On a driverless cart, three leads of 9, 7 and 5 mm wrap round a curved guide that turns ±90° with the steering. It stands on a 3 mm turntable and is held from below. Measured from the steering axis, with angles counted from the cart's right, a clamp at 115° holds the row of leads with its inner edge at a radius of 78 mm. From there they follow the guide and, as the steering moves, part from it anywhere between 132° and 268°, measured on the guide itself. A fixed sensor inside reaches out to a radius of 64 mm, and the deck is 22 mm above the turntable. Over most of the guide the deck is cut away for a hatch, 200 mm wide and from 70 mm ahead of the steering axis to 210 mm behind it, whose lid is 42 mm above the turntable. No lead may climb over the guide or chafe on it through years of indoor shifts. We need 40 a year.

The leads slide and roll against this wall at every turn of the wheel, so it is acetal, which is slippery and easy on cable sheaths. It has one constant section, so it is milled from 20 mm plate.

Its outer face lies at 78 mm, in line with the leads as they leave the clamp. The inner face is at 66, which clears the sensor by 2 mm. The 12 mm between them leaves 4 mm of plastic on either side of an M4 thread. Three such threads, at 130°, 196° and 262°, take screws from under the turntable, so no screw head stands in the leads' way.

The wall runs from 122°, just past the clamp, to 270°, beyond the last point where the leads part from it. At 20 mm high it leaves a 2 mm gap under the deck, too small for the 5 mm lead. Under the bare hatch lid, though, the gap is 22 mm, and even the 9 mm lead can climb over. A taller wall would strike the deck ahead of the hatch as it turns. So the lid's designer is asked for an acetal pad 20 mm thick, screwed to the lid's underside, which makes the gap 2 mm there too. It is 196 mm wide and runs from 68 mm ahead of the steering axis to 100 mm behind it, over the wall and the leads that lie against it. Its corners are rounded to 10 mm to go into the hatch, and a 120 mm hole about the axis leaves room where the leads come up. The cart mustn't run without this pad. The wall's own corners are rounded to 4 mm.

CAD program (build123d, mm):

```python
"""Loop drum."""

import math
from build123d import *

UP = (0, 0, 1)
UNDER = (Align.CENTER, Align.CENTER, Align.MAX)
STEER_Y = 640
CABLE_ARM_Z = 310
BEARER_T = 3
LOOP_DRUM_R = 78
LOOP_WALL = 12
LOOP_WALL_H = 20
LOOP_DRUM_ARC = (122, 270)
LOOP_Z = CABLE_ARM_Z + BEARER_T


def turned_over(z):
    return Pos(0, 0, z) * Rot(180, 0, 0)


def seen_from(place, seats):
    return [place.inverse() * s for s in seats]


def polar(r, angle):
    return r * math.cos(math.radians(angle)), r * math.sin(math.radians(angle))


def holes(seats, d, depth, start=0):
    """Plain holes, from start to depth under each seat."""
    with Locations(*[s * Pos(0, 0, -start) for s in seats]):
        Cylinder(d / 2, depth - start, align=UNDER, mode=Mode.SUBTRACT)


def sector(inner, outer, start, end):
    """A face between two radii and two angles."""
    arcs = [Edge.make_three_point_arc(*[polar(r, a) for a in (start, (start + end) / 2, end)]) for r in (inner, outer)]
    return Face(Wire([*arcs, *[Edge.make_line(polar(inner, a), polar(outer, a)) for a in (start, end)]]))


STEER = Pos(0, STEER_Y, 0)
LOOP = STEER * Pos(0, 0, LOOP_Z)
LOOP_DRUM_SEATS = [LOOP * Pos(*polar(LOOP_DRUM_R - LOOP_WALL / 2, angle), 0) * turned_over(-BEARER_T) for angle in (130, 196, 262)]


def loop_wall(inner, arc):
    """It reaches to within 2 of the deck's underside, and of the pad asked for under the hatch lid."""
    with BuildSketch(mode=Mode.PRIVATE) as plan:
        add(sector(inner, inner + LOOP_WALL, *arc))
        fillet(plan.vertices(), 4)
    extrude(plan.sketch, amount=LOOP_WALL_H, dir=UP)


with BuildPart() as drum:
    loop_wall(LOOP_DRUM_R - LOOP_WALL, LOOP_DRUM_ARC)
    holes(seen_from(LOOP, LOOP_DRUM_SEATS), 4, BEARER_T + LOOP_WALL_H)

result = drum.part
```
